The heated bed of a printer stands on four sprung levelling studs. This piece carries the studs and passes the load to two arms below. Datum: the middle of its upper face, x to the right, y to the rear.

- Studs: M4, at x ±97, y ±90. Springs of 8 mm diameter press on it from above, knobs from below.
- Arms: 8 mm wide, at x ±64, from y −98 to +99, with M4 threads at y −87, −1 and 77.
- A clip for the bed's mains cable: M3 screw at (94, 40). An earth terminal: M4 at (80, 16), on bare metal.
- Load: up to 47 N down at one stud.
- Room: x ±150, y −120 to +109.
- Close to a 110 °C heater. 400 a year.

All the interfaces lie in one plane, so a flat plate does it: 208 × 196 × 5 mm, laser cut from 5052-H32. It reaches 7 to 8 mm beyond the stud centres, enough to seat the 8 mm springs. Aluminium doesn't mind the heat and needs no coat, so the earth terminal finds bare metal anywhere.

The studs stand 33 mm outside the arms, and this overhang has to be stiff. The arms are too slim to keep the plate from tilting on them, so the 128 mm between them bend as well. Taking a strip 40 mm wide, 47 N at one stud lowers it by 47 × 33² × (33 + 128) / (3 × 69,000 × 417) = 0.10 mm. The knobs level out what the bed's own weight causes, and the print's weight comes on slowly over many layers, so 5 mm is stiff enough.

The ten clearance holes are 4.5 mm, narrower than the plate is thick, so they are drilled after the laser has cut the outline. The clip's M3 and the terminal's M4 are tapped in the plate, which saves two nuts.

CAD program (build123d, mm):

```python
"""Carrier."""

from build123d import *

YOKE_Y = 268
BED_Y = 169
LEVELLERS = [(x, y) for x in (-97, 97) for y in (-90, 90)]
CARRIER = (208, 196, 5)
ARM_X = 64
ARM_SCREW_Y = (-186, -100, -22)
CARRIER_EARTH_AT = (80, 16)
BED_CABLE_Y = 219
CARRIER_CLIP_X = 94
P_CLIP_REACH = 10
NZ = (0, 0, -1)
BASE = (Align.CENTER, Align.CENTER, Align.MIN)
CLEAR = {2: 2.4, 2.5: 2.9, 3: 3.4, 4: 4.5, 5: 5.5, 6: 6.6}  # ISO 273 medium


def facing(point, way, x=None):
    return Plane(point, x_dir=x, z_dir=way).location


def boss(d, length, way, *points, mode=Mode.ADD):
    with Locations(*[facing(p, way) for p in points]):
        Cylinder(d / 2, length, align=BASE, mode=mode)


def hole(d, depth, way, *points):
    boss(d, depth, way, *points, mode=Mode.SUBTRACT)


CARRIER_SCREWS = [(s * ARM_X, YOKE_Y + y) for s in (-1, 1) for y in ARM_SCREW_Y]

with BuildPart() as plate:
    with BuildSketch():
        RectangleRounded(*CARRIER[:2], 3)
    extrude(amount=-CARRIER[2])
    hole(CLEAR[4], CARRIER[2], NZ, *LEVELLERS, *[(x, y - BED_Y) for x, y in CARRIER_SCREWS])
    hole(3, CARRIER[2], NZ, (CARRIER_CLIP_X, BED_CABLE_Y - P_CLIP_REACH - BED_Y))
    hole(4, CARRIER[2], NZ, CARRIER_EARTH_AT)

result = plate.part
```
